Design the cross-member over the doorway of a cleanroom air shower. It joins the two door posts into a frame and carries the cover above.

- Posts: 40 mm deep, 800 mm apart, faces flush with the front. The member is welded between them.
- Its underside is the top of the doorway.
- The cover stands on its upper face. Two M5 screws, put in from below, hold it: 300 mm either side of the middle and 14 mm behind the front. Each runs in a welded sleeve of 10 mm outside diameter.
- The sliding leaf passes 5 mm behind the posts' rear face, so nothing may stand out there but a 6 mm brush and a thin guard.
- A 250 N push at mid-span, from any side, must not bend it visibly.
- Front and underside are seen, and wiped with isopropanol. 400 a year are needed.

Box section gives flat faces on all four sides: for the doorway, the cover, the brush and the front. I saw it from 304 stainless tube, 40 × 35 mm with a 1.5 mm wall, 800 mm long. The 40 mm matches the posts, so front and back run through flush.

In its weaker direction the section has about 40,000 mm⁴. As a simple beam it sags 0.33 mm under 250 N, at about 22 MPa, so a heavier wall would buy nothing.

The screw sleeves pass through both walls in 10.2 mm holes, 6 mm forward of the tube's centre. Without sleeves the screws would squeeze the thin walls together.

Both ends are closed by welding. A 3 mm vent in the upper wall, hidden under the cover, lets the hot air out.

The part in CadQuery (millimetres):

```python
"""Lintel."""

import cadquery as cq

DEPTH = 1200
DOORWAY_W = 800
FACE_Y = -DEPTH / 2
VENT_D = 3  # lets the air out of a tube that is welded shut
JAMB_DEEP = 40
JAMB_WALL = 1.5
LINTEL_H = 35
JAMB_Y = FACE_Y + JAMB_DEEP / 2
HEADER_FIX_X = 300
LINTEL_SLEEVE_D = 10
HEADER_FIX_Y = FACE_Y + 14


def tube(length, w, h, wall, r=None):
    """Box section along x."""
    r = r or 2 * wall
    bore = (
        cq.Workplane("XY")
        .box(length, w - 2 * wall, h - 2 * wall)
        .edges("|X")
        .fillet(r - wall)
    )
    return cq.Workplane("XY").box(length, w, h).edges("|X").fillet(r).cut(bore)


def vented_tube(length, w, h, wall, r=None):
    """Box section that is welded shut at both ends, with a vent on its -z side, which lies out of sight."""
    vent = (
        cq.Workplane("XY", origin=(0, 0, -h / 2 - 2))
        .circle(VENT_D / 2)
        .extrude(10)
    )
    return tube(length, w, h, wall, r).cut(vent)


# The lintel lies upside down, so its y runs from the header screws to the face
screw_y = JAMB_Y - HEADER_FIX_Y
sleeve_holes = (
    cq.Workplane("XY")
    .pushPoints([(HEADER_FIX_X, screw_y), (-HEADER_FIX_X, screw_y)])
    .circle((LINTEL_SLEEVE_D + 0.2) / 2)
    .extrude(LINTEL_H, both=True)
)

lintel = vented_tube(DOORWAY_W, JAMB_DEEP, LINTEL_H, JAMB_WALL).cut(sleeve_holes)

result = lintel
```
